When an operator jogs a robot's base axis slowly to its end, a cast lug on the turning part should touch the steel stop post softly. The post's head, 156 mm from the axis, measures 24 mm radially, 36 mm in the direction of the blow and 12 mm in height, above a narrower waist; the lug can come from either side and covers the full height. The turning ring passes 4.4 mm from the head's inner face, and a turning flange at least 16 mm above its top. A full-speed overrun of about 440 J is taken by the post, and this part may be lost with it. Grease and splashed coolant reach the place. 1,000 are needed a year.

Only a slow touch has to be softened, so a thin skin of rubber over the head is enough. I make it a cap, open below, in nitrile rubber of 90 Shore A, which stands grease and coolant. It is compression moulded and glued on.

The two struck sides are 2.75 mm thick. At 156 mm radius each millimetre costs 0.37° of travel, so I don't go thicker. The other sides are 1.75 mm and the top 2 mm, which leaves 2.6 mm to the turning ring.

The room inside fits the 24 × 36 mm head at the top and opens by 0.25 mm a side toward the mouth, so the cap starts easily over the steel and releases from the mould's core. The outside narrows by 0.3 mm a side over its 14 mm height.

The part in FreeCAD (millimetres):

```python
"""J1 buffer."""

import FreeCAD as App
import Part
from FreeCAD import Vector

J1_STOP = (24, 72, 61)
J1_BUFFER, BUFFER_SKIN = (J1_STOP[0], 36, 12, 3), 2  # rubber cap: section and length of the steel in it, rubber on each struck side


def stack(outline, levels):
    """A solid through one outline at several (height, inset): drafted walls and chamfers."""
    return Part.makeLoft([outline(inset).translated(Vector(0, 0, z)) for z, inset in levels], True, True)


def oblong(w, h, r):
    """Outline of a rectangle with round corners, as a function of its inset."""
    def outline(inset=0.0):
        radius = max(r - inset, 0.2)
        x, y = w / 2 - inset - radius, h / 2 - inset - radius
        corners = [(x, y, 0), (-x, y, 90), (-x, -y, 180), (x, -y, 270)]
        arcs = [Part.makeCircle(radius, Vector(cx, cy, 0), Vector(0, 0, 1), angle, angle + 90)
                for cx, cy, angle in corners]
        edges = []
        for i, arc in enumerate(arcs):
            edges.append(Part.makeLine(arcs[i - 1].Vertexes[-1].Point, arc.Vertexes[0].Point))
            edges.append(arc)
        return Part.Wire(edges)
    return outline


def cap_shapes():
    """The outside of the J1 stop's rubber cap and the room in it; its mouth lies on z = 0."""
    a, b, length, side = J1_BUFFER
    return (stack(oblong(a + 2 * BUFFER_SKIN, b + 2 * side, 2), [(0, 0), (length + BUFFER_SKIN, 0.3)]),
            stack(oblong(a, b, 0.1), [(0, -0.25), (length, 0)]))


skin, room = cap_shapes()

result = skin.cut(room)
Part.show(result)
```
